On a tall cabinet door, one quarter-turn handle has to latch the middle and also shoot two flat rods, one up and one down. Design the cam that does all three. Measured from the spindle's axis, the frame's centre post begins 40 mm to the side and is 76 mm wide. The cam grips behind it, flat on its back face, and pulls the door in by 2 mm against a foam seal.

Each rod is 20 mm wide and 4 mm thick, and hangs on the cam's inner face by a shoulder screw with an M6 thread. Shot, its tip overlaps the frame by 18 mm and bears on a 5 mm keeper on the frame's back; after the quarter turn it must be free. Unlatched, nothing may reach the post. The spindle has an 8 mm square, 4.7 mm long, with an M6 thread in its end. Outdoors, bare metal, 60 off yearly.

The rods decide the layout. Their pivots sit 26 mm above and below the spindle, in line with the rods. A quarter turn brings both level with the spindle, so each rod draws back 26 mm and its tip clears the frame by 8. The ears that carry the pivots end 36 mm out. When they swing toward the centre post, just over 3 mm remain.

The gripping arm is 26 mm wide and reaches 60 mm, which puts 20 mm behind the post. Its edges are bevelled 2.5 mm deep at 20 degrees to draw the door in. The bevels start 20 mm out, beyond the ears, which keep their full thickness for the threads.

The plate is 5 mm stainless, as thick as the keepers: five turns of M6, and 0.3 mm more than the spindle's square, so the centre screw clamps it. It is laser-cut in one outline, tapped, ground on the bevels and tumbled.

The part in OpenSCAD (millimetres):

```openscad
// Rod cam.

$fn = 96;

CAM_L = 60;
CAM_W = 26;
CAM_T = 5;
CAM_RAMP = 2.5;  // draws the door onto its seal
CAM_RAMP_ANGLE = 20;
LATCH_ROD_W = 20;  // width of a rod, and of the ear that carries it
LATCH_ROD_THROW = 26;
SHOULDER_SCREW_THREAD = 6;
eps = 0.01;

// A rectangle, with corners of radius r.
module rect(u0, u1, v0, v1, r = 0) {
    offset(r = r) offset(delta = -r)
        translate([u0, v0]) square([u1 - u0, v1 - v0]);
}

module block(x0, x1, y0, y1, z0, z1) {
    translate([x0, y0, z0]) cube([x1 - x0, y1 - y0, z1 - z0]);
}

ears = LATCH_ROD_THROW;

edge = CAM_W / 2;
half = LATCH_ROD_W / 2;

// The wedge that slopes one long edge of the cam, from the rod's width to the tip.
module ramp(side) {
    slope = tan(CAM_RAMP_ANGLE);
    translate([LATCH_ROD_W, 0, 0])
        rotate([90, 0, 90])
            linear_extrude(CAM_L - LATCH_ROD_W + eps)
                polygon([
                    [side * (edge + eps), -CAM_RAMP - eps * slope],
                    [side * (edge + eps), eps],
                    [side * (edge - (CAM_RAMP + eps) / slope), eps]
                ]);
}

difference() {
    translate([0, 0, -CAM_T])
        linear_extrude(CAM_T) {
            rect(-14, CAM_L, -edge, edge, 4);
            rect(-half, half, -ears - half, ears + half, 4);
        }
    for (side = [-1, 1]) {
        ramp(side);
        translate([0, side * ears, -CAM_T - eps])
            cylinder(d = SHOULDER_SCREW_THREAD, h = CAM_T + 2 * eps);
    }
    block(-4.05, 4.05, -4.05, 4.05, -CAM_T - eps, eps);
}
```
